This lever opens a kettle's lid by thumb. Measure from the hinge pin's axis; "front" is toward the lid.

- Pin 3 × 20 mm, in lugs 14.7 mm apart.
- Lid: a flat seat 14.3 mm wide, 7.5 mm up, from 10 to 37 mm in front. Holes of 6.6 mm at 22.5 and 31.5 mm; 2.9 mm screws come from below, through a liner whose inner floor is 1 mm up.
- The handle's head, just in front, reaches 5.5 mm up.
- A torsion spring, 6 mm across and 9.2 mm long, sits round the pin. Its leg pushes up at 22 to 24 mm behind, 5 mm up: 28 N mm shut.
- Stop at 70° open: a shelf face sloping 49° down to the rear, from 2 mm behind and 9.3 mm below.
- Swing room: 27 mm radius behind; 21.5 mm below when open.

The lid's weight adds 47 N mm. Opening may take 15 N. Steam; 100,000 a year.

The thumb needs enough leverage inside a 27 mm swing. A hump of 21 mm radius puts its crest 9.9 mm behind the pin and 22 mm above it. The lid then starts to move at (47 + 28) / 9.9 = 7.6 N, about half the limit.

Forward of the hump a 3.2 mm thick arm lies in the lid's seat. Two bosses, 6.2 mm across, pass through the lid to the liner's floor, so the screws clamp lid and liner together.

Below the hump are two 2 mm cheeks with 10 mm between them, room for the 9.2 mm spring. The lever is 14 mm wide, which leaves about 0.35 mm beside each lug. The hump's rear wall ends 5 mm above the pin and rests on the spring's leg. The cheeks' sloping undersides meet the shelf at 70°.

Glass-filled nylon keeps these thin walls stiff in steam. The hump is hollow, for even walls, and slides form the cheeks and the 3.2 mm pin holes.

The model, in CadQuery:

```python
"""Thumb lever."""

from math import atan2, cos, radians, sin, sqrt, tan
import cadquery as cq

wall = 2
draft = 0.5
boss_d = 6
rim_z = 206.5
handle_top = 208.5
lid_r = 65.5
lid_h = 5
lid_t = 2
arm_t = 3.2
arm_sink = 1
liner_drop = 4.5
lever_screws = (44, 53)
lever_w = 14
lever_tip = 38.5
lever_knee = 73
lever_climb = 52
hump_r = 21
hump_x = 78.5
hump_z = 206
pivot_x = 75.5
pivot_z = 203
pin_d = 3
hub_r = 4.5
heel_rise = 5
lever_arm_z = rim_z + lid_h - arm_sink - pivot_z


def post(d, z0, z1, taper=0):
    """A round post, d across at z0, that narrows toward z1 by the taper in degrees."""
    end_r = d / 2 - abs(z1 - z0) * tan(radians(taper))
    return cq.Workplane("XZ").polyline([(0, z0), (d / 2, z0), (end_r, z1), (0, z1)]).close().revolve(360, (0, 0), (0, 1))


def side():
    """The plane for side views (x, z); extrude by lever_w to fill the lever's width."""
    return cq.Workplane("XZ", origin=(0, lever_w / 2, 0))


def block(x0, x1, y0, y1, z0, z1):
    return cq.Workplane("XY").box(x1 - x0, y1 - y0, z1 - z0, centered=False).translate((x0, y0, z0))


def crossing(u, v, angle, r):
    """Where a line from (u, v), at an angle in radians, leaves the circle of radius r about (0, 0)."""
    along = u * cos(angle) + v * sin(angle)
    run = sqrt(r**2 - u**2 - v**2 + along**2) - along
    return u + run * cos(angle), v + run * sin(angle)


lever_heel = hump_x - pivot_x + sqrt(hump_r**2 - (pivot_z + heel_rise - hump_z) ** 2)


def lever_cheek():
    """The lever below its hump, about the pivot."""
    toe = crossing(1.5, 0.3 - hub_r, atan2(heel_rise - 0.6 - 0.3 + hub_r, lever_heel - 1.5), hub_r)
    return (
        side()
        .moveTo(-hub_r, heel_rise)
        .lineTo(-hub_r, 0)
        .threePointArc((-hub_r * sqrt(0.5), -hub_r * sqrt(0.5)), toe)
        .lineTo(lever_heel, heel_rise - 0.6)
        .lineTo(lever_heel, heel_rise)
        .close()
        .extrude(lever_w)
    )


def lever_view(t):
    """The lever's hump and arm about the pivot, t inside its face in side view."""
    arm, knee, r = lever_arm_z + arm_t - t, lever_knee - pivot_x + t * tan(radians(lever_climb / 2)), hump_r - t
    x, z, tip = hump_x - pivot_x, hump_z - pivot_z, lever_tip - pivot_x
    u, v = crossing(knee - x, arm - z, radians(lever_climb), r)
    return (
        side()
        .moveTo(tip, heel_rise)
        .lineTo(x + sqrt(r**2 - (heel_rise - z) ** 2), heel_rise)
        .threePointArc((x + r * sqrt(0.5), z + r * sqrt(0.5)), (x + u, z + v))
        .lineTo(knee, arm)
        .lineTo(tip, arm)
        .close()
        .extrude(lever_w)
        .edges(cq.selectors.NearestToPointSelector((x + u, 0, z + v)))
        .fillet(7 - t)
        .edges(cq.selectors.NearestToPointSelector((knee, 0, arm)))
        .fillet(12 + t)
    )


def make_lever():
    half, arm_z = lever_w / 2, lever_arm_z
    under_arm = (
        side()
        .polyline([(-50, 0), (0.4 - hub_r, 0), (-hub_r, heel_rise), (-hub_r - 0.5, arm_z), (-50, arm_z)])
        .close()
        .extrude(lever_w)
        .edges(cq.selectors.NearestToPointSelector((-hub_r - 0.5, 0, arm_z)))
        .fillet(1.5)
    )
    lever = lever_view(0).cut(under_arm).edges("|Z").fillet(5)
    lever = lever.faces().filter(lambda f: f.normalAt().z > 0.1).edges("(not |Y) or <X").fillet(0.8)
    lever = lever.union(lever_cheek().cut(block(-30, 30, wall - half, half - wall, -10, heel_rise)))

    room = (
        cq.Workplane("YZ", origin=(-10, 0, 0))
        .polyline([(wall - half - 0.15, -hub_r), (half - wall + 0.15, -hub_r), (half - wall - 0.15, 25), (wall - half + 0.15, 25)])
        .close()
        .extrude(40)
    )
    hollow = side().polyline([(1.3 - hub_r, 0), (30, 0), (30, 30), (1.8 - hub_r, 30)]).close().extrude(lever_w)
    inside = lever_view(wall).intersect(hollow).union(block(-10, 30, -half, half, -10, heel_rise))
    lever = lever.cut(inside.intersect(room))

    for y in (-half, half - wall):  # the sides run on to the lid's edge
        lever = lever.union(block(lid_r + 0.5 - pivot_x, 1 - hub_r, y, y + wall, handle_top + 0.7 - pivot_z, arm_z + 1))
    lever = lever.cut(side().circle((pin_d + 0.2) / 2).extrude(lever_w))
    for x in lever_screws:  # screw bosses
        at = (x - pivot_x, 0, 0)
        lever = lever.union(post(boss_d + 0.2, arm_z, rim_z + lid_t - liner_drop - pivot_z, 1).translate(at))
        lever = lever.cut(post(2.6, -3, arm_z + 1.6, draft + 0.1).translate(at))
    return lever


result = make_lever()
```
